- Upper half of the housing round a robot's elbow fork and forearm-roll motor. It keeps fingers and leads out and carries no arm load.
- Datum: elbow axis centre; z along the forearm, x across, y up. The lower half meets it at y = 0.
- Fork: outer faces at x ±31.04, each with an M2.5 thread at y 8, z 15. Its legs are round about the axis, 13.1 mm in radius, and widen to y 14.5 at the web, which lies at z 23.5 to 26.5.
- The upper arm's 55 mm wide head swings between the legs below the web.
- Roll motor: x −14 to 28, y to 14, z 26.5 to 56.5. A lead leaves it to the left at y 0, z 45.5.
- Bearing carrier: a plate, x −25 to 28.5, y to 14.5, z 56.5 to 60.8, and a 35 mm round boss from z 56.5 to 67.75, which reaches y 17.5. A driver must reach its screw at x 24, y 10. Its other screw on this side, at x −20.5, y 9, goes into a 5.5 mm hexagon standoff beside the motor and is tightened before the cover goes on.
- The turning forearm sleeve begins at z 71.5.
- 200 a year; the robot's covers are dark grey.

The cover only encloses, and its shape has undercuts at the bosses and holes. At 200 a year I print it in PA12 and avoid a tool.

The wall is 2 mm, but 1.6 mm at the rounded edges and only 1.2 to 1.6 mm round the collar. The inside is 15 mm high, 0.5 mm over the carrier's plate, and the outside 17 mm; the collar bulges to 19.5 mm. The sides stand at x ±33.3, close to the fork. Between the legs everything is cut away to x ±28 as far as the web, which leaves the 55 mm head 0.5 mm a side.

At the forearm end a round collar surrounds the carrier's boss with 0.4 mm of play. It ends at z 67.5, 4 mm before the turning sleeve.

Two M2.5 countersunk screws hold the cover, one in each leg. Small bosses fill the gap to the legs, so tightening doesn't bend the wall. A 4.5 mm hole reaches the carrier's screw at x 24, and half of an 8 mm hole on the joint line lets the lead out. The left end is bevelled.

The model, in build123d:

```python
"""Elbow upper cover."""

import functools
from collections import namedtuple
from build123d import *

LEFT, RIGHT, DOWN, UP = (-1, 0, 0), (1, 0, 0), (0, 0, -1), (0, 0, 1)
SIDES = (-1, 1)
ON_FLOOR = (Align.CENTER, Align.CENTER, Align.MIN)
SHEET_T = 3.04
WALL, PLAY = 2, 0.4  # of plastic covers
PITCH = {2: 0.4, 2.5: 0.45, 3: 0.5, 4: 0.7, 6: 1}
CLEAR = {2: 2.4, 2.5: 2.9, 3: 3.4, 4: 4.5, 6: 6.6}
SINK = {2: 4.5, 2.5: 5.7, 3: 6.8, 4: 9}  # ISO 10642 heads
Servo = namedtuple("Servo", "length nose width height horn_d horn_h circle count horn_thread rows row_y thread boss sockets side_holes")
MEDIUM = Servo(64, 16, 34, 44, 24, 6, 18, 6, 3, (11, -22, -43), 12.5, 3, (6, 3.3), [((-48, 0, z), LEFT) for z in (-14, -30)], [])
SMALL = Servo(42, 14, 28, 30, 20, 4, 14, 4, 3, (10, -12.5, -24), 10, 3, (5, 2.9), [((x, 0, z), out) for x, out in ((-28, LEFT), (14, RIGHT)) for z in (-11, -21)], [])
Fork = namedtuple("Fork", "gap web ear half horn roll")
ELBOW_FORK = Fork(MEDIUM.height / 2 + MEDIUM.horn_h, 23.5, 13.1, 14.5, MEDIUM, -1)
CHEEK_SCREW, CHEEK_THREAD = (8, 15), 2.5  # y and z of the covers' side screws
HOUSING_DEEP, HOUSING_ROUND = 17, 3
J4_FACE = ELBOW_FORK.web + SHEET_T + SMALL.height
CARRIER_BOSS = 35
ELBOW_HALF, ELBOW_END, ELBOW_CHEEK, ELBOW_BEVEL = 33.3, 63.5, 15.4, (40, -27.5)  # the bevel: where it starts, and x at its end
ELBOW_BOSS = [(16.5, 47), (19, 55), (19.5, 62), (19.2, 67.5)]
ELBOW_LEAD_X = -24  # the notch in the lower cover for the lead from J3


def place(at, out=UP, x=None):
    return Location(Plane(origin=at, z_dir=out, x_dir=x))


def face_points(servo, *rows):
    return [(servo.rows[row], s * servo.row_y) for row in rows for s in SIDES]


def outline(points, radius=0):
    """A polygon as a sketch; radius rounds all corners, or each by its own value."""
    radii = radius if isinstance(radius, (list, tuple)) else [radius] * len(points)
    with BuildSketch() as sketch:
        with BuildLine():
            Polyline(*points, close=True)
        make_face()
        for point, r in zip(points, radii):
            if r:
                fillet(sketch.vertices().sort_by_distance((*point, 0))[0], r)
    return sketch.sketch


def turned(profile, mode=Mode.ADD):
    revolve(Plane.XZ * outline(profile), Axis.Z, mode=mode)


def block(x, y, z, mode=Mode.ADD):
    with Locations([tuple(sum(span) / 2 for span in (x, y, z))]):
        Box(*(abs(b - a) for a, b in (x, y, z)), mode=mode)


def pins(points, along, d, length, mode=Mode.ADD):
    with Locations([place(p, along) for p in points]):
        Cylinder(d / 2, length, align=ON_FLOOR, mode=mode)


Holes = namedtuple("Holes", "points along d depth thread blind sink ream", defaults=(False, False, 0, False))


def drill_depth(holes):
    return holes.depth + (0 if not holes.blind else 3 * PITCH[holes.d] if holes.thread else 1 if holes.ream else 0)


def core_d(holes):
    return round(holes.d - PITCH[holes.d], 2) if holes.thread else round(holes.d - 0.2, 1) if holes.ream else round(holes.d, 2)


def drill(*groups):
    for holes in groups:
        r = holes.d / 2
        profile = [(0, 0), *([(holes.sink / 2, 0), (r, holes.sink / 2 - r)] if holes.sink else [(r, 0)]), (r, holes.depth)]
        if holes.blind:
            core, end = core_d(holes) / 2, drill_depth(holes)
            profile += [(core, holes.depth), (core, end)] * (core < r) + [(0, end + 0.6 * core)]
        else:
            profile += [(0, holes.depth)]
        with BuildPart(mode=Mode.PRIVATE) as tool:
            turned(profile)
        with Locations([place(p, holes.along) for p in holes.points]):
            add(tool.part, mode=Mode.SUBTRACT)


def at_z(points, z):
    return [(x, y, z) for x, y in points]


def cheek_sides(fork):
    return SIDES if fork is ELBOW_FORK else (1,)


def cheek_bosses(fork, side, faces):
    """In a cover half: a boss from each leg out to the face beside it, for a sunk screw."""
    for s, face in zip(cheek_sides(fork), faces):
        at, leg = (side * CHEEK_SCREW[0], CHEEK_SCREW[1]), fork.gap + SHEET_T
        pins([(s * leg, *at)], (s, 0, 0), 7.5, face - leg - 1)
        drill(Holes([(s * face, *at)], (-s, 0, 0), CLEAR[CHEEK_THREAD], face - leg, sink=SINK[CHEEK_THREAD]))


CARRIER_POINTS = [(-x, y) for x, y in face_points(SMALL, 2)]


@functools.cache
def housing_body(cheek, front, inset):
    """A forked housing: its side view, round about the axis and widening to the full depth, cut to a front outline."""
    r, deep, end = cheek - inset, HOUSING_DEEP - inset, max(z for x, z in front)
    with BuildPart() as body:
        with BuildSketch(Plane.YZ):
            with BuildLine():
                ThreePointArc((-r, 0), (0, -r), (r, 0))
                Polyline((r, 0), (deep, 26), (deep, end + 1), (-deep, end + 1), (-deep, 26), (-r, 0))
            make_face()
        extrude(amount=50, both=True)
        with BuildSketch(Plane.XZ) as face:
            add(outline(front))
            if inset:
                offset(amount=-inset, kind=Kind.INTERSECTION)
            fillet(face.vertices().filter_by(lambda v: v.Y > 0), HOUSING_ROUND + 1 - inset)
        extrude(amount=50, both=True, mode=Mode.INTERSECT)
        if not inset:
            fillet(body.faces().filter_by(lambda f: abs(f.normal_at().Y) < 0.01 and f.center().Z > 0).edges().filter_by(lambda e: not (e.geom_type == GeomType.LINE and abs(e.tangent_at().Y) > 0.99)), HOUSING_ROUND)
    return body.part


ELBOW_FRONT = ((ELBOW_HALF, -25), (ELBOW_HALF, ELBOW_END), (ELBOW_BEVEL[1], ELBOW_END), (-ELBOW_HALF, ELBOW_BEVEL[0]), (-ELBOW_HALF, -25))
side = 1

with BuildPart() as cover:
    add(housing_body(ELBOW_CHEEK, ELBOW_FRONT, 0))
    turned([(0, ELBOW_BOSS[0][1]), *ELBOW_BOSS, (0, ELBOW_BOSS[-1][1])])
    add(housing_body(ELBOW_CHEEK, ELBOW_FRONT, WALL), mode=Mode.SUBTRACT)
    pins([(0, 0, J4_FACE - PLAY)], UP, CARRIER_BOSS + 2 * PLAY, 15, Mode.SUBTRACT)
    block((-ELBOW_FORK.gap, ELBOW_FORK.gap), (-25, 25), (-25, ELBOW_FORK.web), Mode.SUBTRACT)
    block((-50, 50), (0, -side * 25), (-25, 80), Mode.SUBTRACT)
    cheek_bosses(ELBOW_FORK, side, (ELBOW_HALF, ELBOW_HALF))
    pins(at_z(CARRIER_POINTS, ELBOW_END), DOWN, 4.5, 3, Mode.SUBTRACT)  # to reach the carrier's screws
    pins([(-ELBOW_HALF - 1, 0, J4_FACE + SMALL.sockets[2][0][2])], RIGHT, 8, 8, Mode.SUBTRACT)
    if side < 0:
        with BuildSketch(Plane.XZ.offset(HOUSING_DEEP)):  # open toward the fork, so that the cover goes on over the lead
            with Locations((ELBOW_LEAD_X, ELBOW_FORK.web)):
                SlotCenterToCenter(2 * (J4_FACE + SMALL.sockets[3][0][2] - ELBOW_FORK.web), 6, rotation=90)
        extrude(amount=-2 * WALL, mode=Mode.SUBTRACT)

result = cover.part
```
